Inside a round spotlight a partition separates the light chamber in front from the fan-blown heat sink behind. It also carries the sink. 3,000 a year.

Datum: the beam axis, x across, y up.
- In front sits a barrel, 170 mm across outside. Behind sits a housing flange of the same size. Four M4 screws pass through at 80 mm radius, 22.5 degrees above and below the x axis on both sides.
- Four 4 mm pegs pass through at 78.7 mm radius, 55 degrees above and below the x axis on both sides.
- The sink's face, 101.5 wide and 112 high, lies against the rear. Four M3 screws hold it at x ±42.5, y ±45.
- On that face stand an LED holder, 62 mm across, and a sensor lug that reaches down to y −45. Both must stay uncovered.
- A wire bush at x −58 suits an 8 mm hole in 3 mm plate.
- The sink set weighs 0.7 kg and may be shaken with 40 N. It reaches about 80 °C. No dust may pass.

The bush asks for 3 mm plate, and that is ample for 40 N on four screws. Aluminium 5052-H32 keeps it light and does not mind 80 °C. All its features are flat, so it is laser-cut and powder-coated, with no tool to pay for.

The disc matches the 170 mm barrel, so its edge shows as a thin flange with no step. The one real choice is the window. At 80 × 100 mm it clears the 62 mm holder all round and the sensor lug below it. The sink still overlaps it by 10.7 mm at the sides and 6 mm at top and bottom, which closes the chamber to the fan's dust.

Square corners would run close to the sink's screws. With a 20 mm corner radius, 5.3 mm of plate stays between window and screw hole. The peg holes are 4.5 mm for 4 mm pegs, so the plate drops on easily; the pegs locate the barrel, and the plate only has to follow.

The part in CadQuery (millimetres):

```python
"""LED plate."""

from math import cos, radians, sin
import cadquery as cq


def polar(r, *angles):
    return [(r * cos(radians(a)), r * sin(radians(a))) for a in angles]


def corners(x, y, about=(0, 0)):
    return [(about[0] + i * x, about[1] + j * y) for i, j in ((1, 1), (-1, 1), (-1, -1), (1, -1))]


CLEAR = {3: 3.4, 4: 4.5, 5: 5.5, 8: 8.5}  # clearance holes
BARREL_R = 85
BARREL_BORE = 81
PORT_R = 80
PORT_ANGLES = (22.5, 157.5, 202.5, 337.5)
PORTS = polar(PORT_R, *PORT_ANGLES)
SPIGOT_R = BARREL_BORE - 0.3
PEG_D = 4
PEGS = polar(SPIGOT_R - PEG_D / 2, 55, 125, 235, 305)
PLATE_T, LED_WINDOW = 3, (80, 100)
SINK_SCREWS = corners(42.5, 45)
GROMMET_HOLE = 8
FRONT_GROMMET = (-58, 0)

window = cq.Workplane("XY").rect(*LED_WINDOW).extrude(PLATE_T).edges("|Z").fillet(20)
disc = cq.Workplane("XY").circle(BARREL_R).extrude(PLATE_T).cut(window)

for places, d in ((PORTS, CLEAR[4]), (PEGS, PEG_D + 0.5), (SINK_SCREWS, CLEAR[3]), ([FRONT_GROMMET], GROMMET_HOLE)):
    disc = disc.faces(">Z").workplane(origin=(0, 0, 0)).pushPoints(places).hole(d)

result = disc
```
